This is the outline of a drying surface that folds out from the top of a clothes rack, level or raised by 22.6 degrees. Datum: the top axle and the rack's mid-plane.

- It turns on two 12 mm bushes on the axle. It is centred 303 mm from the mid-plane on one bush and 297 mm on the other; an opposite frame has the space beside it, 5.9 mm away centre to centre.
- Six 3.5 mm rails, 606 mm long, run across under its sides, 31 to 353.5 mm from the axle at a pitch of 64.5 mm. Its far end serves as a seventh line, at most 425 mm out.
- A prop carries both sides from below, 155 mm out when level and 91 mm when raised.
- Dropped, it hangs parallel to the leg, whose axis is 12 mm from the axle. A 5.5 mm peg, centred on that axis, and the 4 mm prop lie between. Nothing may stand more than 30 mm from the axle on that side.
- Load: 36 N over the seven lines, wet. 300,000 a year.

The raised position decides the wire. Six lines of 5.1 N lie outside the prop and bend each side by 2,360 N·mm. Steel wire of 5.5 mm (S355, 16.3 mm³) sees 144 MPa. Wire of 4.5 mm would hold too, but would sag 2.2 times as far.

The frame is one U, made on a CNC wire bender and powder coated once the rails are welded on. The sides are 600 mm apart, and the far bar is one more pitch out, at 418 mm.

Dropped, the side wires need 12 + 2.75 + 4 + 2.75 = 21.5 mm from the axle to clear peg and prop. They run 22.5 mm off it, and reach 25.25 mm in all. Near the axle each side slopes down at 35 degrees into an eye.

The eye is 12.6 mm inside and turns through 285 degrees. It leaves a gap of about 3.3 mm, so it can't come off the bush sideways. The bends have an inside radius of about one wire diameter.

The model, in FreeCAD:

```python
"""Top frame, level. The origin is 22.5 mm above the axle and midway between the sides, 3 mm off the rack's mid-plane."""

import FreeCAD as App
import Part
from FreeCAD import Vector
from math import cos, radians, sin, tan

WING_WIRE = 5.5
CORNER, END_CHAMFER = 8.5, 0.4
GRID_Y = 300  # side wires
WING_PITCH = 64.5
TOP_RAILS = [31 + k * WING_PITCH for k in range(6)]
TOP_RISE, NECK_ANGLE = 22.5, 35  # a top wing lies above the axle and slopes down to it
BUSH = 12
WING_EYE_R, WING_EYE_SWEEP = (BUSH + WING_WIRE) / 2 + 0.3, 285


def arc_points(radius, first, last):
    """Start, middle and end of an arc about the origin."""
    angles = [radians(a) for a in (first, (first + last) / 2, last)]
    return [(radius * cos(a), radius * sin(a)) for a in angles]


def top_frame_path():
    """A U that is open toward -X; both its ends slope down to an eye."""
    slope = radians(NECK_ANGLE)
    knee = (TOP_RISE * cos(slope) - WING_EYE_R) / sin(slope)
    start = knee + CORNER * tan(slope / 2)
    reach = TOP_RAILS[-1] + WING_PITCH
    neck = 90 + NECK_ANGLE

    eye = [Vector(x, -GRID_Y, z - TOP_RISE) for x, z in arc_points(WING_EYE_R, neck + WING_EYE_SWEEP, neck)]
    bend = [Vector(start + x, -GRID_Y, z - CORNER) for x, z in arc_points(CORNER, neck, 90)]
    corner = [Vector(reach - CORNER + x, CORNER - GRID_Y + y, 0) for x, y in arc_points(CORNER, -90, 0)]
    arcs = [eye, bend, corner]
    arcs += [[Vector(p.x, -p.y, p.z) for p in reversed(arc)] for arc in reversed(arcs)]

    edges = []
    for i, arc in enumerate(arcs):
        if i:
            edges.append(Part.makeLine(arcs[i - 1][-1], arc[0]))
        edges.append(Part.Arc(*arc).toShape())
    return edges


def make_wire(edges, d):
    first = edges[0]
    start = first.valueAt(first.FirstParameter)
    direction = first.tangentAt(first.FirstParameter)
    profile = Part.Wire([Part.makeCircle(d / 2, start, direction)])
    wire = Part.Wire(edges).makePipeShell([profile], True, False)
    ends = [e for f in wire.Faces if isinstance(f.Surface, Part.Plane) for e in f.Edges]
    return wire.makeChamfer(END_CHAMFER, ends)


result = make_wire(top_frame_path(), WING_WIRE)
Part.show(result)
```
